The cylinder that bends the robot's elbow swings on two pins at its rear end. Design the piece that closes the barrel there and hangs it on the pins.

Datum: the pins' common axis, square to the cylinder. The barrel's end face lies 26 mm ahead of it. The barrel has a 63 mm bore and a 100 mm flange, with eight M8 threads on an 82 mm circle, the first 22.5° from the pins' axis. An O-ring lies in the barrel's mouth.

The arm's side plates are 174 mm apart inside. From each, a 30 mm pin reaches in to 68 mm from the middle. It runs in a bought bush, 30 x 34 x 20 mm, which presses into your part. Oil enters from behind through a G1/8 port with a flat sealing face.

The relief valves open at 250 bar, and the load reverses with every stroke. Ten a year.

At 250 bar the oil pushes with 25 MPa × 3,117 mm² = 78 kN, or 39 kN on each pin. Making cap and trunnion bar in one piece takes that load to the pins without a joint. It is milled from a block of 42CrMo4 and blackened.

The bar is 50 mm wide, 51 mm deep and 173 mm long, which leaves 0.5 mm at each side plate. Each end is bored 34 mm wide and 20 mm deep for its bush. A 100 mm disc, 20 mm thick, matches the barrel's flange, with a 10 mm spigot to centre it and back the O-ring.

Four of the eight screws fall within the bar. Their heads sit in 15 mm pockets, 31 mm deep, so that all eight clamp the same 20 mm. The pockets make the weakest section: 39 kN × 38.6 mm over about 10,500 mm³ is some 145 MPa. Repeated at every stroke, beside pockets and threads, that calls for alloy steel. The oil port runs straight through the middle.

The part in CadQuery (millimetres):

```python
"""Elbow cap. The elbow cylinder's cap, which is also its trunnion bar."""

from math import cos, radians, sin
import cadquery as cq

CLEAR = {3: 3.4, 4: 4.5, 5: 5.5, 6: 6.6, 8: 9, 10: 11, 12: 13.5, 16: 17.5, 20: 22}
SINK = {4: 8, 5: 10, 6: 11, 8: 15, 10: 18, 12: 20, 16: 26, 20: 33}
G18 = (9.73, 0.907)  # ISO 228 oil port: diameter, pitch
PORT_TAP = {G18: 10}
OIL_D = 6.2
LEAD_IN = 0.5
FIT = 0.04
EIGHTHS = [22.5 + 45 * k for k in range(8)]
SIDE_IN = 87
TRUNNION_FACE = SIDE_IN - 0.5
ELBOW_RAM = dict(bore=63, flange=100, bolt_r=41, rear=26)
GLAND_T = 20
CAP_SPIGOT = 10
RAM_SCREW = 8
ELBOW_BAR = 50
BUSH_D = 34
BUSH_L = 20
ELBOW_CAP_BACK = 25


def polar(r, angle):
    return r * cos(radians(angle)), r * sin(radians(angle))


c = ELBOW_RAM
seat = c["rear"] - GLAND_T
bolts = [polar(c["bolt_r"], a) for a in EIGHTHS]

# Flange, blended into the bar
cap = (
    cq.Workplane("XY", origin=(0, 0, seat))
    .circle(c["flange"] / 2)
    .extrude(GLAND_T)
    .union(cq.Workplane("XY", origin=(0, 0, seat)).rect(ELBOW_BAR, 2 * TRUNNION_FACE).extrude(GLAND_T))
    .edges("|Z")
    .filter(lambda e: 1 < abs(e.Center().y) < c["flange"] / 2)
    .fillet(9.5)
)

# Trunnion bar and spigot
cap = cap.union(
    cq.Workplane("XY", origin=(0, 0, -ELBOW_CAP_BACK))
    .rect(ELBOW_BAR, 2 * TRUNNION_FACE)
    .extrude(ELBOW_CAP_BACK + seat)
).union(
    cq.Workplane("XY", origin=(0, 0, c["rear"]))
    .circle((c["bore"] - FIT) / 2)
    .extrude(CAP_SPIGOT)
)

# Bush bores, with a lead-in
bush = (
    cq.Workplane("XY")
    .polyline([
        (0, TRUNNION_FACE),
        (BUSH_D / 2 + LEAD_IN, TRUNNION_FACE),
        (BUSH_D / 2, TRUNNION_FACE - LEAD_IN),
        (BUSH_D / 2, TRUNNION_FACE - BUSH_L),
        (0, TRUNNION_FACE - BUSH_L),
    ])
    .close()
    .revolve(360, (0, 0), (0, 1))
)
cap = cap.cut(bush).cut(bush.mirror("XZ"))

# Flange screws, spotfaced where they pass through the bar
cap = cap.cut(
    cq.Workplane("XY", origin=(0, 0, -ELBOW_CAP_BACK))
    .pushPoints([p for p in bolts if abs(p[0]) < ELBOW_BAR / 2])
    .circle(SINK[RAM_SCREW] / 2)
    .extrude(ELBOW_CAP_BACK + seat)
).cut(
    cq.Workplane("XY", origin=(0, 0, seat))
    .pushPoints(bolts)
    .circle(CLEAR[RAM_SCREW] / 2)
    .extrude(GLAND_T)
)

# Oil port and oil way
d, pitch = G18
core = round(d - pitch + 0.001, 1)
result = (
    cap.faces("<Z").workplane(origin=(0, 0, 0)).hole(d, PORT_TAP[G18])
    .faces("<Z").workplane(origin=(0, 0, 0)).hole(core, PORT_TAP[G18] + 3 * pitch)
    .faces("<Z").workplane(origin=(0, 0, 0)).hole(OIL_D)
)
```
